- Journal on which the arm of a small robot lifts sideways, one at each end of a steel yoke.
- Datum: outer face of the yoke's leg; z outward along the axis.
- Yoke leg: 3 mm thick, with an 8 mm reamed bore.
- Bearing: a reamed 20 mm bore in a sintered nylon cheek, from z = 0.3 to 6.3, with a 0.5 mm chamfer at its outer mouth. It runs dry.
- Four M3 screws on a 14 mm circle come from outside. At one end they go through the leg into a servo horn that lies against its inner face; at the other they end in the leg.
- A cover lies 12 mm out from the leg.
- Motion: 0 to 80° at 60°/s.
- Load: about 307 N across the journal when a child pulls the hand.
- 20 a year.

Dry nylon wants a smooth metal partner, so the trunnion is turned from 6061 aluminium.

The journal is 19.9 mm across and 6 mm long, which leaves 0.1 mm in the bore. Of its length, 5.5 mm bears, from z = 0.3 to the bore's chamfer at 5.8, so 307 N gives 307 / (19.9 × 5.5) = 2.8 MPa, low for nylon.

A 7.95 mm spigot centres it in the leg. It is 2.8 mm long, shorter than the leg is thick, so it can't touch the horn behind. Spigot and journal are turned in one chucking and run true to each other.

Four 3.4 mm holes match the horn's pattern. The same piece serves both ends, as the screws find their threads in horn or leg. Button heads of 5.7 mm just fit within the end face, though the screws' play in their holes can bring one 0.1 mm past its edge, 10.1 mm from the bore's axis with the journal hard over. The bore reaches 0.3 mm further out, but its chamfer has opened it to a radius of 10.2 mm there, so they don't rub while the yoke stands midway. It can slide 0.3 mm, though, until one leg meets its cheek, and this draws the heads at the other end back to z = 5.7, where the bore's radius is still 10 mm. There a head can rub as drawn. The four holes must be 3.2 mm instead: a head then reaches at most 7 + 2.85 + 0.1 = 9.95 mm from the journal's axis, which is the journal's own radius.

The model, in CadQuery:

```python
"""Trunnion."""

import math
import cadquery as cq


def grid(a, b):
    """The four corners at plus and minus a and b."""
    return [(i * a, j * b) for i in (-1, 1) for j in (-1, 1)]


FIT = 0.3  # chamfer on the journal's inner edge
LEAD = 0.5  # lead-in of bores and spigots
M3_CLEAR = 3.4
HORN_PCD = 14
HORN_HOLES = grid(HORN_PCD / 2 * math.sqrt(0.5), HORN_PCD / 2 * math.sqrt(0.5))
TRUNNION_BORE, TRUNNION_L, SPIGOT_BORE, SPIGOT_L = 20, 6, 8, 2.8  # both bores are reamed; the spigot centres the trunnion in the yoke's leg
TRUNNION_D, SPIGOT_D = TRUNNION_BORE - 0.1, SPIGOT_BORE - 0.05


def trunnion_profile():
    """Radius and height of the trunnion, from its spigot's end to its outer face; the yoke's leg lies at z = 0."""
    spigot, r = SPIGOT_D / 2, TRUNNION_D / 2
    return [(spigot - LEAD, -SPIGOT_L), (spigot, LEAD - SPIGOT_L), (spigot, 0), (r - FIT, 0), (r, FIT), (r, TRUNNION_L)]


def make_trunnion():
    holes = cq.Workplane("XY").pushPoints(HORN_HOLES).circle(M3_CLEAR / 2).extrude(TRUNNION_L)
    return (
        cq.Workplane("XZ")
        .polyline([(0, -SPIGOT_L), *trunnion_profile(), (0, TRUNNION_L)])
        .close()
        .revolve(360, (0, 0, 0), (0, 1, 0))
        .cut(holes)
    )


result = make_trunnion()
```
